The fixed half of a welding torch's clamp also sets the torch's lead angle: it lies on a flat block, turns ±20° about an M6 screw and is held there by friction. From that pivot, a 4 mm stop pin stands out 2.5 mm from the block at 9.5 mm, in the torch's direction, and the torch's axis runs 36 mm to the side; torches of 12 to 24 mm are gripped between this piece and a loose jaw by an M6 stud with a hand nut and an M5 screw, 16 mm either side of the torch's axis, through insulating V-blocks 22 mm wide, 26 mm long and 8 mm thick. Torch and hose weigh 2 kg, a firm hand puts 2.5 kN on the stud, the torch is hot and sheds spatter, and 300 clamps are made a year.

Pivot and jaw in one piece save a joint that could slip, so I mill a 5 mm bar and a 12 mm jaw together from 6061 plate, underside first.

The jaw's thickness comes from the hand nut. With 2.5 kN on each screw, 16 mm from the torch, the middle bends with 40 N m. There the V-block's channel takes 4 mm and leaves 8 mm by 26 mm, which gives about 144 MPa; the alloy yields at about 275 MPa. The torch's own 20 N at 36 mm is only 0.7 N m.

The channel is 22.1 mm wide and holds the glued V-block against sliding sideways.

Under the bar, a curved groove 3 mm deep takes the stop pin and ends the swing at 20° each way. It leaves 2 mm of the bar above it. The pivot hole is 6.2 mm, closer than a usual clearance hole, so that the bar shifts sideways by only 0.1 to 0.2 mm from the screw's centre, as an M6 thread measures 5.79 to 5.97 mm outside. It does not keep the angle: the screw's head can drag the bar round as it is tightened, so the tail is held by hand meanwhile. A slotted tail 14 mm wide runs on past the pivot.

The part in CadQuery (millimetres):

```python
"""Torch clamp. The slotted bar and the fixed jaw.

x runs along the torch, z up from the block. The origin is not the pivot: that stands at x = 3.5, y = -52, and the underside lies at z = -14.
"""

from math import cos, radians, sin
import cadquery as cq

CLEAR = {3: 3.4, 4: 4.5, 5: 5.5, 6: 6.6}  # ISO 273 medium
END_PLAY = 0.1
CORNER = 3.2
STOP_PIN = (4, 12)
LEAD_SWING = 20
PIVOT_Z = (-36, -14)
PIVOT_AT, LEAD_STOP_R, LEAD_GROOVE = (3.5, -52), 9.5, 3
BAR_END, BAR_W, BAR_T, BAR_SLOT = -58, 14, 5, (-51, -13)
JAW_X = (-7, 19)
JAW_W = 42
JAW_TOP = -2
TORCH_Y, JAW_SCREWS = -88, 16  # a screw behind the torch sets the size; stud and star nut in front of it clamp
LINER_W = 22
LINER_SEAT = 4


def length(limits):
    return limits[1] - limits[0]


def about(middle, size):
    return middle - size / 2, middle + size / 2


def brick(xs, ys, zs):
    """A box between limits."""
    return cq.Workplane("XY", origin=(xs[0], ys[0], zs[0])).box(length(xs), length(ys), length(zs), centered=False)


def stop_groove(centre, radius, swing, pin, depth):
    """A curved groove whose ends meet a pin at swing to either side of -x."""
    r = pin / 2 + END_PLAY
    a = radians(swing) - END_PLAY / radius
    inner, outer = radius - r, radius + r
    x, y = radius * cos(a), radius * sin(a)
    tip_x, tip_y = x - r * sin(a), y + r * cos(a)
    return (
        cq.Workplane("XY", origin=centre)
        .moveTo(-outer * cos(a), outer * sin(a))
        .threePointArc((-outer, 0), (-outer * cos(a), -outer * sin(a)))
        .threePointArc((-tip_x, -tip_y), (-inner * cos(a), -inner * sin(a)))
        .threePointArc((-inner, 0), (-inner * cos(a), inner * sin(a)))
        .threePointArc((-tip_x, tip_y), (-outer * cos(a), outer * sin(a)))
        .close()
        .extrude(depth)
    )


JAW_MID = sum(JAW_X) / 2

under, top = PIVOT_Z[1], PIVOT_Z[1] + BAR_T
bar_y, jaw_y = about(PIVOT_AT[1], BAR_W), about(TORCH_Y, JAW_W)

clamp = brick((BAR_END, JAW_X[1]), bar_y, (under, top)).union(brick(JAW_X, (jaw_y[0], bar_y[0]), (under, top)))
clamp = (
    clamp.edges("|Z")
    .edges(cq.selectors.NearestToPointSelector((JAW_X[0], bar_y[0], (under + top) / 2)))
    .fillet(CORNER)
)
clamp = clamp.edges("|Z and (<X or (>X and >Y))").fillet(BAR_W / 2 - 1)
clamp = clamp.cut(
    cq.Workplane("XY", origin=(sum(BAR_SLOT) / 2, PIVOT_AT[1], under))
    .slot2D(length(BAR_SLOT) + CLEAR[5], CLEAR[5])
    .extrude(BAR_T)
)

clamp = (
    clamp.union(brick(JAW_X, jaw_y, (top, JAW_TOP)))
    .cut(brick(JAW_X, about(TORCH_Y, LINER_W + END_PLAY), (under, under + LINER_SEAT)))
    .cut(stop_groove((*PIVOT_AT, under), LEAD_STOP_R, LEAD_SWING, STOP_PIN[0], LEAD_GROOVE))
)

for point, d in [
    (PIVOT_AT, 6.2),
    ((JAW_MID, TORCH_Y - JAW_SCREWS), CLEAR[6]),
    ((JAW_MID, TORCH_Y + JAW_SCREWS), CLEAR[5]),
]:
    clamp = clamp.cut(cq.Workplane("XY", origin=(*point, under)).circle(d / 2).extrude(JAW_TOP - under))

result = clamp
```
